A phone is held between two sprung jaws, and each jaw touches it through two small pads. This is that pad. Measure from the centre of its pocket, on the jaw's flat inner face.
- Pocket: 5.2 x 7, corners rounded by 1, 4.6 deep, the long side toward the finger's tip.
- Room round it: 4 mm to each side, 5.6 toward the tip and 6 the other way, where the flat face itself ends after 5.
- The phone's edge must meet the pad 0.9 mm off the jaw's face.
- Each pad is pressed with 3 to 7 N, and must keep a smooth glass or metal edge from sliding without marking it.
- It is pushed in by hand at assembly and mustn't come out when a phone is dragged across it. Glue is unwelcome.
- Four per product: 800,000 a year.

Grip on glass without a mark calls for a soft rubber, and silicone keeps its grip and leaves no stain. The pad is pressed in a mould, since a die-cut sheet couldn't have a plug.

The plug does the work of glue. It measures 5.8 x 7.6, which is 0.6 more than the pocket each way, so the silicone is squeezed by about a tenth and holds itself. It is 3.6 long in a pocket of 4.6, so it never bottoms. Silicone keeps its volume, though, so a plain plug, once squeezed, would fill over nine tenths of the blind pocket, and the air shut in behind it could push the pad back out. A groove 1 wide and 0.8 deep down one long side lets the air out; the squeeze takes 0.3 on that side, so about 0.5 of its depth stays open. The rim of the face would shut it at the top, so it runs on under the face to the edge, 0.3 deep. A 0.6 chamfer at the plug's end helps it in.

The face is 6.8 x 10.8 and 0.9 thick. It overlaps the pocket on all sides, and that rim rests on the jaw, all but the groove and the last 0.4 at the end away from the tip, and takes the phone's pressure. Its corners are rounded. Its flanks lean only 10° from upright, which is 0.16 over the whole 0.9, so a phone sliding in could catch a sharp edge at their top and peel the pad. That edge is therefore rounded by 0.5, all round the top of the face.

The part in build123d (millimetres):

```python
"""Jaw pad."""

import math
from build123d import *

DRAFT = 0.6  # degrees, on deep walls along a pull
JAW_PAD = (6.8, 10.8)
JAW_PLUG = (5.2, 7, 3.6)
JAW_PAD_T = 0.9
JAW_PLUG_GRIP = 0.6  # the silicone is squeezed by a tenth
JAW_VENT = (1, 0.8, 0.3)  # the air groove's width, and its depth in the plug and under the face


def slope(angle):
    return math.tan(math.radians(angle))


def pad(xs, ys, z0, z1, mode=Mode.ADD, draft=DRAFT, r=0, on=Plane.XY):
    """A rib, block or pocket that spans xs and ys at z0 and narrows toward z1 by its draft; r rounds its corners."""
    ends = []
    for z, less in ((z0, 0), (z1, abs(z1 - z0) * slope(draft))):
        with BuildSketch(on.offset(z), mode=Mode.PRIVATE) as end, Locations((sum(xs) / 2, sum(ys) / 2)):
            size = abs(xs[1] - xs[0]) - 2 * less, abs(ys[1] - ys[0]) - 2 * less
            RectangleRounded(*size, r - less) if r else Rectangle(*size)
        ends.append(end.sketch.face())
    loft(ends, ruled=True, mode=mode)


def around(size):
    return -size / 2, size / 2


with BuildPart() as grip:
    pad(around(JAW_PAD[0]), around(JAW_PAD[1]), 0, JAW_PAD_T, draft=10, r=1.2)
    pad(around(JAW_PLUG[0] + JAW_PLUG_GRIP), around(JAW_PLUG[1] + JAW_PLUG_GRIP), 0, -JAW_PLUG[2], r=1)
    chamfer(grip.edges().group_by(Axis.Z)[0], 0.6)
    fillet(grip.edges().group_by(Axis.Z)[-1], 0.5)  # leaves a phone no sharp edge to catch
    # The groove lets the pocket's air out; it runs on under the face, whose rim would shut it
    width, depth, under = JAW_VENT
    groove_floor = (JAW_PLUG[0] + JAW_PLUG_GRIP) / 2 - depth
    pad((groove_floor, JAW_PAD[0] / 2 + 1), around(width), under, -JAW_PLUG[2] - 0.1, Mode.SUBTRACT, -DRAFT)

result = grip.part
```
